A toothed belt pulls a printer's carriage up and down, and its teeth sit in the grooves of a clamp block on the carriage. This part keeps them there. The block's face is 50 mm long and 26 mm wide. Measured across it from the carriage's side, a raised heel fills the first 8.5 mm and the belt lies from 9 to 24 mm, with its back level with the heel. Two M4 threads stand in the heel, 5 mm from that side and 19 mm either way from the middle; on the belt's far side there is no room for any. The mast passes 28 mm from the carriage's side. The belt pulls with up to 180 N, and about 60 N of that may try to lift the teeth out. Yearly need: 200.

The teeth take the pull, so this plate only has to stop them from climbing out. It is held along one side and reaches over the belt like a shelf, which calls for stiffness.

A flat piece of 3 mm steel is enough. With 60 N at the belt's middle, 11.5 mm from the screws, and 40 mm of width left beside the two holes, the stress is 60 x 11.5 / (40 x 3² / 6) = 11.5 MPa. The deflection is around a thousandth of a millimetre.

The plate measures 49 x 25 mm, half a millimetre inside the block at each end. It covers the full width of the belt and stops 2.7 mm short of the mast. Corners of 2 mm radius and tumbled edges protect belt and fingers. The 4.5 mm holes are cut with the outline by laser, so nothing needs drilling. Zinc plating keeps off rust.

The model, in build123d:

```python
"""Clamp plate."""

from build123d import *

CLEAR = {3: 3.4, 4: 4.5, 5: 5.5, 6: 6.6}
CLAMP_L = 50
CLAMP_H = 26
CLAMP_PLATE_T = 3
CLAMP_HOLES = [(-19, 5), (19, 5)]

with BuildPart() as plate:
    with BuildSketch():
        with Locations((0, 0.3)):
            RectangleRounded(CLAMP_L - 1, CLAMP_H - 1, 2, align=(Align.CENTER, Align.MIN))
        with Locations(*CLAMP_HOLES):
            Circle(CLEAR[4] / 2, mode=Mode.SUBTRACT)
    extrude(amount=CLAMP_PLATE_T)

result = plate.part
```
